Job: insulate the rear half of a wound stator, guide its wire, and carry the board that joins the coils. Heights are from the stack's rear face; radii are from the shaft axis.

- Stack: 58 mm long, eight poles 10.4 mm wide. The slots run from 27.7 to 38.3 mm, with 2.1 mm corners and 3.3 mm mouths. Another insulator enters from the front and takes half the length.
- Coils: covered wire 1.1 mm thick, needle-wound, rising 5.9 mm above the stack. For a pole along x, its ends stand upright at x = 37.7, y = 7.1 and -10.4, up to 11.1 mm.
- Board: underside at 8.5 mm, with 1.35 mm holes for those ends. It has 2.5 mm notches at 39.5 mm radius, every 45° from 22.5°, except at 112.5°. It must be centred before it meets the wires.
- Room: 79 mm across flats.

The winding may reach 130 °C at 50 V. Flame-retardant material is required. Yearly need: 20,000.

Heat picks the material: PA6 with 30% glass, V0 grade, bears 130 °C. One moulding does all three jobs.

The slot liners are 28.8 mm long, just under half the stack. Their walls are about 1.15 mm. A 0.5° taper leads them in, and they end as a push fit. Their mouths are 4 mm wide, so the needle meets iron before plastic.

Caps 1.5 mm high cover the pole ends, with 1 mm rounded edges for the wire to bend over. The coil ends lie between a 7 mm inner lip and an outer rim, both higher than the 5.9 mm winding.

The rim is 8.5 mm high and carries the board. Sixteen slits in it hold the wire ends upright, and their sloping floors keep the wire off the iron.

Seven posts, 2.4 mm thick, fit the board's notches. They rise to 13 mm, above the wires' 11.1 mm, so they centre the board first. The missing eighth lets it fit one way only.

The model, in CadQuery:

```python
"""Rear insulator."""

import math
import cadquery as cq

POLES = 8
POLE_W = 10.4
SHOE, YOKE = 27.7, 38.3  # from the middle to the back of a pole shoe and to the bottom of a slot
SLOT_R = 2.1
LINER, LINER_T = 1.4, 1.15  # from the iron to a slot liner's inner face, at its tip and at its root
LINER_PLAY, LINER_L, LINER_MOUTH, LINER_DRAFT = 0.02, 28.8, 4, 0.5  # the taper leads each liner in, and it ends as a push fit
SHUT_DRAFT = 3  # where the halves of the mould meet
CAP_H, CAP_R, RIM_T, RIM_H, LIP_H = 1.5, 1, 1.3, 8.5, 7  # the rim carries the board
POST_D, POST_H, POST_TIP, POST_CIRCLE, RIB_D = 2.4, 13, 0.6, 79, 2.6  # each post stands on a rib in its liner
WIRE_D, ENAMEL, LAYERS = 1, 0.05, 4  # close wound in four layers; the enamel is a coat, and solders without stripping
WIRE_SLIT_R, WIRE_SLIT_Z = 37.7, 0.4  # both ends of a coil are drawn into slits of the rear rim, which hold them upright
CAP_W = POLE_W + 2 * LINER
WIRE_PITCH = WIRE_D + 2 * ENAMEL
POLE_ANGLES = [k * 360 / POLES for k in range(POLES)]


def polar(r, angle):
    return r * math.cos(math.radians(angle)), r * math.sin(math.radians(angle))


def turned(x, y, angle):
    c, s = polar(1, angle)
    return x * c - y * s, x * s + y * c


def at_each_pole(part):
    """Copies of a part, turned about z to every pole."""
    copies = [part.rotate((0, 0, 0), (0, 0, 1), angle).val() for angle in POLE_ANGLES]
    return cq.Workplane(obj=cq.Compound.makeCompound(copies))


def octagon(side):
    corner = side / math.cos(math.pi / POLES)
    return cq.Workplane("XY").polyline([polar(corner, a + 180 / POLES) for a in POLE_ANGLES]).close()


def slot_rooms(inset):
    """The eight winding slots, drawn in from the iron by inset."""
    inner, outer, side = SHOE + inset, YOKE - inset, POLE_W / 2 + inset
    slope = math.tan(math.pi / POLES)
    points = [
        (inner, side),
        (outer, side),
        (outer, outer * slope),
        turned(outer, -side, 360 / POLES),
        turned(inner, -side, 360 / POLES),
        (inner, inner * slope),
    ]
    section = cq.Sketch().polygon([*points, points[0]]).vertices().fillet(max(SLOT_R - inset, 0.3))
    return at_each_pole(cq.Workplane("XY").placeSketch(section).extrude(-LINER_L, taper=LINER_DRAFT))


POST_ANGLES = [a + 180 / POLES for a in POLE_ANGLES if a != 90]  # the post at 112.5 degrees is left out, so that the board fits one way only
POST_SPOTS = [polar(POST_CIRCLE / 2, a) for a in POST_ANGLES]


def liner_rooms(ribs):
    """The rooms inside the slot liners. They narrow with the liners' outside, so that the wall stays even."""
    rib = cq.Solid.makeCone(
        RIB_D / 2,
        RIB_D / 2 + LINER_L * math.tan(math.radians(LINER_DRAFT)),
        LINER_L,
        cq.Vector(0, 0, 0),
        cq.Vector(0, 0, -1),
    )
    return slot_rooms(LINER_T).cut(
        cq.Workplane("XY").pushPoints(ribs).eachpoint(lambda loc: rib.moved(loc))
    )


def liner_mouths():
    """The slits for the winding needle, which widen toward the liners' tips."""
    return (
        cq.Workplane("XY")
        .polarArray(SHOE, 180 / POLES, 360, POLES)
        .rect(YOKE - SHOE, LINER_MOUTH)
        .extrude(-LINER_L, taper=-SHUT_DRAFT)
    )


def pole_caps():
    """A cap with rounded edges across the end of each pole."""
    cap = (
        cq.Workplane("XY", origin=(SHOE + LINER_T / 2, 0, 0))
        .box(YOKE - SHOE - LINER_T, POLE_W + 2 * LINER_T, CAP_H, centered=(False, True, False))
        .edges("|X and >Z")
        .fillet(CAP_R)
    )
    return at_each_pole(cap)


def lips():
    """The lips on the pole shoes, parted by the liners' mouths."""
    inner, outer = SHOE + LINER_T - RIM_T, SHOE + LINER_T
    half = lambda x: x * math.tan(math.pi / POLES) - LINER_MOUTH / 2 / math.cos(math.pi / POLES)
    lip = (
        cq.Workplane("XY")
        .polyline([(inner, -half(inner)), (outer, -half(outer)), (outer, half(outer)), (inner, half(inner))])
        .close()
        .extrude(LIP_H, taper=LINER_DRAFT)
    )
    return at_each_pole(lip)


def insulator_frame(rim_h, ribs):
    """Slot liners that reach to the middle of the stack, caps, and the rim and lips between which the coil ends lie. z = 0 is the stack's end."""
    liners = slot_rooms(LINER_PLAY).cut(liner_rooms(ribs)).cut(liner_mouths())
    rim = (
        octagon(YOKE - LINER_T + RIM_T)
        .extrude(rim_h, taper=LINER_DRAFT)
        .cut(octagon(YOKE - LINER_T).extrude(rim_h, taper=-LINER_DRAFT))
    )
    return liners.union(rim).union(lips()).union(pole_caps())


COIL_START = (WIRE_SLIT_R, (CAP_W + WIRE_D) / 2)
COIL_END = (WIRE_SLIT_R, -(CAP_W + WIRE_D) / 2 - (LAYERS - 1) * WIRE_PITCH)


def wire_slits():
    """A slit in the rim for each end of each coil; its floor is a ramp that keeps the wire off the iron."""
    rim = YOKE - LINER_T
    x0, x1 = rim - 0.1, rim + 2 * RIM_T
    side_view = (
        cq.Workplane("XZ")
        .polyline([(x0, WIRE_SLIT_Z + x0 - rim), (x1, WIRE_SLIT_Z + x1 - rim), (x1, RIM_H), (x0, RIM_H)])
        .close()
        .extrude(YOKE, both=True)
    )
    slits = (
        cq.Workplane("XY")
        .pushPoints([COIL_START, COIL_END])
        .rect(2 * RIM_T, WIRE_PITCH)
        .extrude(RIM_H, taper=-LINER_DRAFT)
        .intersect(side_view)
    )
    return at_each_pole(slits)


# these posts centre the board before it meets the wires
r = POST_D / 2 - (POST_H - POST_TIP) * math.tan(math.radians(LINER_DRAFT))
post = (
    cq.Workplane("XZ")
    .polyline([(0, 0), (POST_D / 2, 0), (r, POST_H - POST_TIP), (r - POST_TIP, POST_H), (0, POST_H)])
    .close()
    .revolve(360, (0, 0, 0), (0, 1, 0))
    .val()
)
posts = cq.Workplane("XY").pushPoints(POST_SPOTS).eachpoint(lambda loc: post.moved(loc))

result = insulator_frame(RIM_H, POST_SPOTS).cut(wire_slits()).union(posts)
```
